This is the body of the drone's seed spreader, between hopper and base; 1,000 a year. Datum: the spreader's axis and the hopper's flat outlet face, height 0. Angles are from the servo's side.

- Hopper: 86 mm outlet; three M4 bolts come up from below at radius 51.5, at 60, 180 and 300 degrees.
- Base: its top face is at -35.5. A ring on it rises to -3.3; its bore widens from 28.5 at the foot to 28.8 at the top.
- Gate: a 92 mm toothed disc, top at -3, turns round that ring. It opens two windows, radii 22 to 41, 76 degrees long, at 112 and 292 degrees.
- Its pinion, 47 mm across, turns at radius 67.5 on a 40 x 20 servo.
- A stirrer's reducer, 22 mm across, stands from 1 to 23, held by two M3 from above at radius 8.5, with a 9.9 mm collar. A 32.4 mm hood turns over it.
- Two cable sockets, 11 wide and 12 high, stand on the base at 60 along, 28 either side.

Seed and fertiliser rest on it.

One moulding can be funnel floor, gear cover and reducer mount together. Glass-filled nylon is stiff enough to keep the deck flat over the gate, and fertiliser doesn't corrode it.

The plan is a drum of 55 mm radius with a lobe of 28 mm radius round pinion and servo, 2.5 mm thick and open below. The deck's underside is at -2.5, which leaves the gate 0.5 mm: free to turn, yet too little for a grain. The two windows match the gate's.

Between them a tower of 15 mm radius rises to 25.5. It keeps seed off the reducer, which is pushed in from below and screwed to the tower's top, and it clears the turning hood. A short spigot under the deck enters the base's ring and centres the two parts to within 0.2 mm.

Bosses carry the bolts through the drum, so their clamp goes down solid posts. The socket notches are open at the bottom edge and need no slides.

The part in CadQuery (millimetres):

```python
"""Spreader housing. x points to the servo; the hopper's outlet face, the brief's height 0, is at z = 160 here."""

from math import cos, hypot, radians, sin, sqrt, tan
import cadquery as cq

SHUT_OFF = 3.5  # lean of a socket notch's edge, where cavity and core meet
OUTLET_Z = 160
HOUSING_R, HOUSING_WALL, LOBE_R = 55, 2.5, 28
FLOOR_Z = 122
GATE_Z = 153
SPREADER_BOLT_R, SPREADER_BOLT_ANGLES = 51.5, (60, 180, 300)
WINDOW_RS, WINDOW_ARC, WINDOW_ANGLES = (22, 41), 76, (112, 292)  # fore and aft on the drone, so that the spinning disc under the base throws the seed between the landing legs
TOWER_R = 15
REDUCER_TOP = 183
REDUCER_SCREW_R = 8.5
GEAR_MODULE, GATE_TEETH, PINION_TEETH = 1, 90, 45
PINION_X = GEAR_MODULE * (GATE_TEETH + PINION_TEETH) / 2
GATE_BORE = 32
LEAD_NOTCH_X = 60
LEAD_NOTCH_HALF = 5.6
LEAD_NOTCH_H = 12
WELL_TOP = GATE_Z - 0.1


def polar(r, angle):
    return r * cos(radians(angle)), r * sin(radians(angle))


def slope(angle):
    return tan(radians(angle))


def post(d, z0, z1, at=(0, 0), draft=1):
    """An upright round bar from z0 to z1, d across at z0, that narrows by its draft."""
    length = abs(z1 - z0)
    base, direction = cq.Vector(at[0], at[1], z0), cq.Vector(0, 0, 1 if z1 > z0 else -1)
    return cq.Workplane(obj=cq.Solid.makeCone(d / 2, d / 2 - length * slope(draft), length, base, direction))


def sector(r0, r1, middle, arc, z0, z1):
    """A piece of a ring."""
    start, end = middle - arc / 2, middle + arc / 2
    return (
        cq.Workplane("XY", origin=(0, 0, z0))
        .moveTo(*polar(r1, start))
        .threePointArc(polar(r1, middle), polar(r1, end))
        .lineTo(*polar(r0, end))
        .threePointArc(polar(r0, middle), polar(r0, start))
        .close()
        .extrude(z1 - z0)
    )


def upright(edge):
    return abs(edge.tangentAt(0.5).z) > 0.9


def off_axis(edge):
    middle = edge.positionAt(0.5)
    return hypot(middle.x, middle.y)


def level(body, z):
    """Its largest flat face at that height."""
    faces = [f for f in body.faces("|Z").vals() if abs(f.Center().z - z) < 0.1]
    return max(faces, key=lambda f: f.Area())


SPREADER_BOLTS = [polar(SPREADER_BOLT_R, a) for a in SPREADER_BOLT_ANGLES]


def casing(e, z0, z1, draft):
    """The spreader's plan, a drum with a lobe, e inside the skin at z0."""
    def ring(z, k):
        r, lobe = HOUSING_R - k, LOBE_R - k
        x = sqrt(r * r - lobe * lobe)
        return (
            cq.Workplane("XY", origin=(0, 0, z))
            .moveTo(x, lobe)
            .threePointArc((-r, 0), (x, -lobe))
            .lineTo(PINION_X, -lobe)
            .threePointArc((PINION_X + lobe, 0), (PINION_X, lobe))
            .close()
            .val()
        )
    return cq.Workplane(obj=cq.Solid.makeLoft([ring(z0, e), ring(z1, e + abs(z1 - z0) * slope(draft))], True))


def reducer_tower(e):
    """It stands between the windows and holds the stirrer's reducer; e inside its skin."""
    r, low, top = TOWER_R - e, OUTLET_Z - 1 - 4 * e, REDUCER_TOP + HOUSING_WALL - e
    foot = r + (top - low) * slope(0.75)
    return post(2 * foot, low, top, draft=0.75).faces(">Z").edges().fillet(3 - e)


REDUCER_SCREWS = [(-REDUCER_SCREW_R, 0), (REDUCER_SCREW_R, 0)]


def lead_notch(y0, y1, low, lean):
    """The seat of a lead's socket, in the lobe's +y side."""
    head, top = LEAD_NOTCH_HALF, LEAD_NOTCH_H
    foot = head + (top - low) * slope(lean)
    return (
        cq.Workplane("XZ", origin=(LEAD_NOTCH_X, LOBE_R + y0, FLOOR_Z + HOUSING_WALL))
        .polyline([(-foot, low), (foot, low), (head, top), (-head, top)])
        .close()
        .extrude(y0 - y1)
        .edges("|Y and >Z")
        .fillet(2)
    )


low = FLOOR_Z + HOUSING_WALL
housing = casing(0, low, OUTLET_Z, 0.75).cut(casing(HOUSING_WALL, low, OUTLET_Z - HOUSING_WALL, 0.75))

middle = casing(HOUSING_WALL / 2, low - 1, OUTLET_Z + 1, 0.75)
for at in SPREADER_BOLTS:
    housing = housing.union(post(9, low, OUTLET_Z, at, 0.6).cut(middle))
for at in SPREADER_BOLTS:
    housing = housing.union(post(8, low, OUTLET_Z - 1, at, -0.6).intersect(casing(1, low - 1, OUTLET_Z, 0.75)))

housing = housing.union(reducer_tower(0))
housing = housing.union(post(GATE_BORE - 3.6, OUTLET_Z - 1, WELL_TOP + 2.3, draft=1))  # the spigot centres it in the base

under, over = level(housing, OUTLET_Z - HOUSING_WALL), level(housing, OUTLET_Z)
uprights = [e for e in housing.edges().vals() if upright(e)]
beside_bosses = [e for e in uprights if WINDOW_RS[1] < off_axis(e) < HOUSING_R - 2 and e.Center().x < WINDOW_RS[1]]
beside_lobe = [e for e in uprights if abs(off_axis(e) - HOUSING_R) < 1 and e.Center().x > WINDOW_RS[1]]
housing = housing.newObject(
    [*under.Edges(), *over.innerWires()[0].Edges(), *beside_bosses, *beside_lobe]
).fillet(HOUSING_WALL / 2)

housing = housing.cut(reducer_tower(HOUSING_WALL)).cut(
    cq.Workplane("XY", origin=(0, 0, REDUCER_TOP - 1))
    .circle(10 / 2)
    .pushPoints(REDUCER_SCREWS)
    .circle(3.4 / 2)
    .extrude(5)
)
for a in WINDOW_ANGLES:
    housing = housing.cut(sector(*WINDOW_RS, a, WINDOW_ARC, OUTLET_Z - 4, OUTLET_Z + 0.5))
for at in SPREADER_BOLTS:
    housing = housing.cut(post(4.3, OUTLET_Z + 1, low - 1, at, -0.55))

socket = lead_notch(-5, 3, -0.5, SHUT_OFF)
housing = housing.cut(socket).cut(socket.mirror("XZ"))  # servo, disc motor

result = housing
```
